The stator core carries the windings and the alternating flux of a six-pole, 60 Hz single-phase motor.
- Rotor: 95.3 mm across and 70 mm long, with a 0.35 mm air gap all round.
- Shell: steel, bored to 159 mm. The core is pressed in and must not turn under 12 N m.
- Windings: six slots a pole. Four hold 54 turns of 0.9 mm wire each, two hold 98 turns of 0.75 mm. Coils go in through the slot mouths, with film liners and wedges; wire may fill at most half a slot.
- Flux: 115 V / (4.44 × 60 Hz × 324 turns × 0.84) = 1.6 mWb a pole.
- Four M5 bolts run through it, 73 mm off the axis, at 25°, 115°, 205° and 295°.
- Screws in the shell reach in to a radius of 78 mm, at 0°, 70.7° and 109.3°.
- Losses must stay low, as the motor is enclosed and runs all day.
- 20,000 a year.

Alternating flux would drive eddy currents round a solid core, so this one is a stack of 140 sheets of 0.5 mm M400-50A, stamped and interlocked in the die.

The 36 teeth have parallel sides, 4.2 mm apart, so the flux density stays even along them. Six teeth a pole carry 1.6 mWb / (6 × 4.2 × 70 mm²) = 0.9 T on average, or 1.4 T at the peak. The slots between them widen outward to a round end and hold about 102 mm². The fullest has 98 × 0.44 = 43 mm² of copper, under half.

Slot mouths are 2.4 mm wide, enough for the wire to pass, and the 1.5 mm thick tooth tips hold the wedges.

The yoke is 12 mm deep. The 6 mm bolt holes lie behind teeth, where the slots curve away and leave most iron. Grooves 3 mm deep clear the tips of the shell's screws. The outside is 0.048 mm over the shell's bore on the radius, for the press fit.

The model, in build123d:

```python
"""Stator core."""

from math import copysign, cos, radians, sin
from build123d import *

SHELL_R = 81.5
SHELL_T = 2
SHELL_BORE_R = SHELL_R - SHELL_T
BOLT_R = 73
BOLT_ANGLE = 25
CORE_L = 70
STATOR_BORE_R = 48
STATOR_TIGHT = 0.048
SLOTS, TOOTH, SLOT_MOUTH, SLOT_TOP, SLOT_END = 36, 4.2, 2.4, 49.5, 64
SLOT_LEAN = radians(180 / SLOTS)
EAR_ANGLE = 19.3


def ring_of(radius, count, angle, z=0):
    return [Rot(0, 0, angle + 360 / count * k) * Pos(radius, 0, z) for k in range(count)]


EAR_ANGLES = (90 - EAR_ANGLE, 90 + EAR_ANGLE)


def slot_radius(centre, inset=0):
    return centre * sin(SLOT_LEAN) - TOOTH / 2 - inset


def slot(top, inset=0, centre=SLOT_END):
    """The room between two parallel teeth, cut square at top and round about centre."""
    r = slot_radius(centre, inset)
    mouth = slot_radius(top, inset) / cos(SLOT_LEAN)
    x, y = centre - r * sin(SLOT_LEAN), r * cos(SLOT_LEAN)
    sides = Wire.make_polygon([(x, y), (top, mouth), (top, -mouth), (x, -y)], close=False)
    face = Face(Wire([*sides.edges(), Edge.make_three_point_arc((x, -y), (centre + copysign(r, centre - top), 0), (x, y))]))
    return face if face.normal_at().Z > 0 else -face


with BuildPart() as core:
    with BuildSketch():
        Circle(SHELL_BORE_R + STATOR_TIGHT)
        Circle(STATOR_BORE_R, mode=Mode.SUBTRACT)
        with PolarLocations(0, SLOTS):
            add(slot(SLOT_TOP), mode=Mode.SUBTRACT)
        with PolarLocations(STATOR_BORE_R, SLOTS):
            Rectangle(4, SLOT_MOUTH, mode=Mode.SUBTRACT)
        with PolarLocations(BOLT_R, 4, BOLT_ANGLE):
            Circle(3, mode=Mode.SUBTRACT)
        with Locations(*[p for a in (0, *EAR_ANGLES) for p in ring_of(SHELL_BORE_R, 2, a)]):  # grooves clear the screw tips
            RectangleRounded(6, 11, 1.5, mode=Mode.SUBTRACT)
    extrude(amount=CORE_L)

result = core.part
```
